The sideways guides of a bench robot lie in the open front of a beam. A fixed strip hides them, while the carriage's arms reach out above and below it.

Datum: beam's front face, underside and mid-length.
- Fixing only at the ends: faces 4 mm behind the front, with M3 threads at x ±265, heights 48 and 66 mm.
- The arms sweep the whole length at heights up to 25 mm and from 95 mm upward.
- The carriage's face passes 5 mm behind the beam's front.
- End caps 1.5 mm thick lie flush with the front and cover everything beyond x ±251; their inside bend starts at x ±269.
- It is in full view, and must go with the anodised beam.
- One per robot, 800 a year.

Between the arms there are 70 mm; a 68 mm strip leaves 1 mm at each edge. In depth, the fixing faces and the caps leave exactly 2.5 mm, which becomes the thickness. Its back then clears the carriage by 1 mm. The length is 538 mm, up to where the caps' bends begin. The caps lie on its ends, so the four screws are countersunk.

Its weight acts on the 68 mm edge and does not bow it. Pressed from the front it is soft: its ends are clamped flat by their screws, and 8 N in the middle of the 518 mm between the end fixings gives 8 × 518³/(192 × 69,000 × 83) = 1.0 mm, so a finger can make it touch the carriage. I accept that, since no support can stand between the arms.

It is extruded in 6063-T6, which anodises well, with rounded edges and a band of eight shallow flutes. After sawing, only the holes remain to be made.

The part in CadQuery (millimetres):

```python
"""Beam strip."""

import cadquery as cq

CLEARANCE = {3: 3.4, 4: 4.5, 5: 5.5, 8: 9}
LOWER_SLOT, UPPER_SLOT = (18.5, 26), (94, 106)
Y_CENTRE_Z = 57
STRIP_FACE, STRIP_T, BAND_W, BAND_FLUTES, FLUTE_W, FLUTE_DEPTH = 1.5, 2.5, 23, 8, 1.5, 0.4
END_BLOCK_X = 265
STRIP_SCREW = 9

STRIP_SCREWS = [(end * END_BLOCK_X, side * STRIP_SCREW) for end in (1, -1) for side in (-1, 1)]

STRIP_L = 2 * (END_BLOCK_X + 4)


def strip():
    """An extrusion with a fluted band along its middle."""
    low, high = LOWER_SLOT[1], UPPER_SLOT[0]
    middle = (low + high) / 2
    body = (
        cq.Workplane("YZ", origin=(0, STRIP_FACE + STRIP_T / 2, middle))
        .rect(STRIP_T, high - low)
        .extrude(STRIP_L / 2, both=True)
        .edges("|X")
        .fillet(0.5)
    )
    flutes = (
        cq.Workplane("YZ", origin=(0, STRIP_FACE, middle))
        .rarray(1, (BAND_W - FLUTE_W) / (BAND_FLUTES - 1), 1, BAND_FLUTES)
        .rect(2 * FLUTE_DEPTH, FLUTE_W)
        .extrude(STRIP_L / 2, both=True)
    )
    return body.cut(flutes)


result = (
    strip()
    .copyWorkplane(cq.Workplane("XZ", origin=(0, STRIP_FACE, Y_CENTRE_Z)))
    .pushPoints(STRIP_SCREWS)
    .cskHole(CLEARANCE[3], 6.8, 90)
)
```
